Pressing this part by 2 mm must free a syringe pump's sliding block from its lead screw, and letting go must engage it again; 400 are needed a year. The steel screw has a 7.94 mm outside and 7.37 mm pitch diameter, 1 mm lead and 5 degree flanks, and loads the part with up to 390 N along its axis. Measured from that axis, the part slides in a 12 mm cross bore of the block, which opens 36 mm to the front and has its floor 21.5 mm to the rear; a fixed 6 mm rod, parallel to the screw, crosses the bore 29 mm to the front, and a 7 mm coil spring, 14 mm long as fitted and 12 mm pressed, pushes from the floor.

Free-cutting brass runs well on a steel screw and turns easily. The body is a round bar of 11.97 mm, 63 mm long, with a 13 mm button that ends 7.5 mm in front of the block. Its rear end meets the bore's floor after exactly 2 mm.

The threaded cross hole is overlapped by a plain 10 mm bore, set 2 mm towards the button. Thread remains only on the spring's side, over about a third of a turn. Pressed in, the plain bore is concentric with the screw and clears it by 1 mm all round.

About 11 threads bear, each 0.36 mm deep and 7.7 mm long. That is 30 mm², or about 13 MPa at 390 N. Bevelled crests help the thread drop in.

A slot of 6.4 mm for the rod, 2 mm longer than wide, keeps the part from turning or coming out. The spring sits in a 7.8 mm hole, 12 mm deep, which leaves room for its travel. The thread is cut whole before the plain bore is milled.

CAD program (CadQuery, mm):

```python
"""Half nut. The button points to +z and the lead screw runs along x. The front rod, in its slot, keeps the nut in the pusher."""

from math import radians, tan
import cadquery as cq

ROD_Y = (-29, 29)
PITCH_D = 7.37
LEAD = 1
FLANK = 5
LEAD_IN = 60
NUT_D, NUT_PLAY, BUTTON_D, BUTTON_L, BUTTON_CHAMFER = 12, 0.03, 13, 5, 0.8
NUT_FRONT, NUT_BACK, RELEASE = 43.5, 19.5, 2  # from the lead screw's axis
NUT_CORE, NUT_ROOT, NUT_CREST, RELIEF_D = 6.8, 8.14, 0.05, 10
ROD_SLOT_W, SPRING_SEAT_D, SPRING_SEAT_L = 6.4, 7.8, 12


def groove_width(d, crest_d):
    """Of a thread's groove between its flanks, at diameter d."""
    return LEAD / 2 + (d - PITCH_D) * tan(radians(FLANK)) * (1 if crest_d > PITCH_D else -1)


def thread_groove(root_d, crest_d, crest_flat):
    """One turn of a right-handed groove about z, from +x at z = 0."""
    out, mouth = 1 if crest_d > root_d else -1, LEAD - crest_flat
    knee_d = crest_d - out * (mouth - groove_width(crest_d, crest_d)) / (tan(radians(LEAD_IN)) - tan(radians(FLANK)))
    side = [(root_d, groove_width(root_d, crest_d)), (knee_d, groove_width(knee_d, crest_d)), (crest_d + out * 0.01, mouth), (crest_d + out * 0.4, mouth)]
    points = [(d / 2, -out * w / 2) for d, w in side] + [(d / 2, out * w / 2) for d, w in side[::-1]]
    helix = cq.Wire.makeHelix(LEAD, LEAD, PITCH_D / 2)
    return cq.Workplane("XZ").polyline(points).close().sweep(cq.Workplane(obj=helix), isFrenet=True)


button = cq.Workplane("XY", origin=(0, 0, NUT_FRONT)).circle(BUTTON_D / 2).extrude(-BUTTON_L)
nut = (
    cq.Workplane("XY", origin=(0, 0, -NUT_BACK))
    .circle((NUT_D - NUT_PLAY) / 2)
    .extrude(NUT_BACK + NUT_FRONT)
    .union(button)
    .faces("<Z or >Z")
    .edges()
    .chamfer(BUTTON_CHAMFER)
)
spring_seat = cq.Workplane("XY", origin=(0, 0, -NUT_BACK)).circle(SPRING_SEAT_D / 2).extrude(SPRING_SEAT_L)
nut = nut.cut(spring_seat)

# the plain bore leaves thread on the far side only
bore = (
    cq.Workplane("YZ")
    .circle(NUT_CORE / 2)
    .extrude(NUT_D, both=True)
    .moveTo(0, RELEASE)
    .circle(RELIEF_D / 2)
    .extrude(NUT_D, both=True)
    .moveTo(0, ROD_Y[1] + RELEASE / 2)
    .slot2D(RELEASE + ROD_SLOT_W, ROD_SLOT_W, 90)
    .extrude(NUT_D, both=True)
)
nut = nut.cut(bore)

groove = thread_groove(NUT_ROOT, NUT_CORE, NUT_CREST).val()
thread = cq.Workplane("XY").newObject(
    [groove.moved(cq.Plane((k * LEAD, 0, 0), (0, -1, 0), (1, 0, 0)).location) for k in range(-7, 7)]
)

result = nut.cut(thread)
```
